- Keeps two coils of different phases apart in one slot of a 200 V motor stator.
- It stands on the slot's middle plane. Measured from the motor axis, the tooth tips end at 21.1 mm and the slot's floor is at 35 mm.
- The coils leave about 0.39 mm between them.
- The stack is 45 mm long. The coils' end turns stay within 6.5 mm of each end, and at the rear a circuit board lies at exactly that distance.
- It is slid in from the rear after the stator is closed, then potted in epoxy. The winding may reach 130 °C.
- Quantity: 600,000 a year.

A flat strip does the whole job, so I die-cut it from 0.25 mm polyester film. That is thick enough to slide in without buckling, and it leaves about 0.14 mm in the gap for resin to creep past.

The strip is 13.75 mm wide, from 21.2 to 34.95 mm off the axis. It fills the slot's depth but stays behind the tooth tips, clear of the bore. It is 58 mm long, 6.5 mm past the stack at each end, so the end turns are parted as well and the rear edge just meets the board. The corners are rounded to 1 mm so that they don't catch on the wire going in. The strip is symmetrical and can't be fitted the wrong way round.

The part in build123d (millimetres):

```python
"""Phase separator. X is radial, from the motor's axis; Y is along the stack, from its middle.
Z runs through the film from one face, so the slot's middle plane is at Z = 0.125."""

from build123d import *

STACK_L = 45
INSULATOR_H = 6.5
SEPARATOR_T, SEPARATOR_FROM, SEPARATOR_TO = 0.25, 21.2, 34.95  # film between the two phases in each slot
SEPARATOR_L = STACK_L + 2 * INSULATOR_H

with BuildPart() as film:
    with BuildSketch():
        with Locations((SEPARATOR_FROM, 0)):
            RectangleRounded(SEPARATOR_TO - SEPARATOR_FROM, SEPARATOR_L, 1, align=(Align.MIN, Align.CENTER))
    extrude(amount=SEPARATOR_T)

result = film.part
```
